Three butt joints in the air ways of a robot vacuum and its station need the same seal: dust bin to fan, duct to dust box, and dust box to bag. At each joint two flat faces with ports of about 28 mm stand roughly 3 mm apart; the smallest face is a spigot 33 mm across. The vacuum is 5 kPa in the robot and up to 14 kPa in the station. The bin and the bag's collar slide in sideways across their seals by hand, so the push must stay light. That makes 150,000 a year.

The gaps vary a little between joints and the faces are moulded, so the seal has to be soft and take up the difference. A moulded rubber ring would press too hard on a bin that is slid in by hand. Foam does both, and a flat ring cut from sheet on a steel-rule die needs no mould.

The ring is 4 mm thick and is squeezed by about a quarter in a 3 mm gap. Its bore is 28 mm, like the ports, so the ring puts no edge of its own in the air stream to catch hair. Outside it measures 35.5 mm, which makes the ring 3.75 mm wide. On the smallest spigot 2.5 mm of that bears and the rest overhangs. One size serves all three joints, so they can't be mixed up.

The part in OpenSCAD (millimetres):

```openscad
// Duct seal. Foam, squeezed by a quarter: between bin and fan, between elbow and dust box, and between dust box and bag.

$fn = 96;

FAN_EYE = 28;

outer = FAN_EYE + 7.5;
inner = FAN_EYE;
z0 = 0;
z1 = 4;
eps = 0.01;

difference() {
    translate([0, 0, z0])
        cylinder(d = outer, h = z1 - z0);
    translate([0, 0, z0 - eps])
        cylinder(d = inner, h = z1 - z0 + 2 * eps);
}
```
